Please design the specimen carrier for a light microscope: a single-use plate with 17 x 22 mm for writing at one end. We need 20 million a year, at under 4 cents each.

Stage holders accept 75 to 76.2 mm length, 25 to 26 mm width and 1 to 1.2 mm total thickness, and locate on two adjacent edges. Rack slots are at least 1.5 mm wide, with at least 26.3 mm or 76.7 mm between slot bottoms. Measured from the end opposite the writing, a 24 x 50 mm cover glass lies from 1 to 51 mm, centred on the width, lit from below.

It takes 5 N midway between bars 70 mm apart, and writing at 3 N on a bench. Everything meets water, ethanol, xylene and bleach, plus one steam cycle at 121 °C. Stacked plates shouldn't cling, and the specimen side must be recognisable from either face.

Xylene rules out polystyrene, and a single steam cycle doesn't justify the cost of borosilicate, so the plate is soda-lime glass. It is scored and broken from annealed sheet, then ground square on all four edges to suit the holder's stops. I take 75 x 25 mm for the most play in the racks. These are the smallest sizes that the holder accepts, so grinding may leave up to 0.3 mm over on each, and nothing under; the racks then still have at least 1 mm of play. At 1.1 mm, sheet that varies by 0.05 mm stays within the holder's range. At its thinnest, the 5 N causes 19 MPa, against an assumed 50.

The writing surface is a screen-printed coat of filled epoxy, 0.02 mm thick. It covers the full width for 19.5 mm, flush with the end. Its step opens a thin wedge of air between stacked plates.

A check mark 2 mm high is printed in the same pass, 1.5 mm from the patch. From behind it reads mirrored. Its point stands 1 mm clear of the cover glass. The ink needs a solvent and steam test.

The part in FreeCAD (millimetres):

```python
"""Slide, specimen side up (+Z).

The origin is at the middle of the underside; the end opposite the writing is at X = 37.5.
"""

import math
import FreeCAD as App
import Part
from FreeCAD import Vector

LENGTH = 75
WIDTH = 25
THICKNESS = 1.1  # the middle of the format's 1 to 1.2
PATCH_LENGTH = 19.5
PATCH_THICKNESS = 0.02  # one cured layer of filled epoxy ink
PATCH_X = (PATCH_LENGTH - LENGTH) / 2  # flush with the left end
MARK_HEIGHT = 2
MARK_GAP = 1.5  # from the patch
MARK_STROKE = 0.4
MARK_Y = -8  # at the left, seen from the working face with the patch at the top
MARK_LEG = MARK_HEIGHT * math.sqrt(2) - MARK_STROKE  # the long leg, at 45 degrees
CLEAR_LENGTH = LENGTH - PATCH_LENGTH - MARK_GAP - MARK_HEIGHT  # takes a cover glass of 24 x 50
MARK_X = LENGTH / 2 - CLEAR_LENGTH  # its point

# Plate: fire-finished faces, four edges ground at 90 degrees, square corners
plate = Part.makeBox(LENGTH, WIDTH, THICKNESS, Vector(-LENGTH / 2, -WIDTH / 2, 0))

# Full-width patch and mark on the upper face: one epoxy coat, in one solid with the glass
patch = Part.makeBox(
    PATCH_LENGTH, WIDTH, PATCH_THICKNESS,
    Vector(PATCH_X - PATCH_LENGTH / 2, -WIDTH / 2, THICKNESS),
)
outline = Part.makePolygon([
    Vector(0, 0, 0),
    Vector(MARK_LEG, 0, 0),
    Vector(MARK_LEG, MARK_STROKE, 0),
    Vector(MARK_STROKE, MARK_STROKE, 0),
    Vector(MARK_STROKE, MARK_LEG / 2, 0),
    Vector(0, MARK_LEG / 2, 0),
    Vector(0, 0, 0),
])
mark = Part.Face(outline).extrude(Vector(0, 0, PATCH_THICKNESS))
mark.Placement = App.Placement(
    Vector(MARK_X, MARK_Y, THICKNESS), App.Rotation(Vector(0, 0, 1), 135)
)

result = plate.multiFuse([patch, mark]).removeSplitter()
Part.show(result)
```
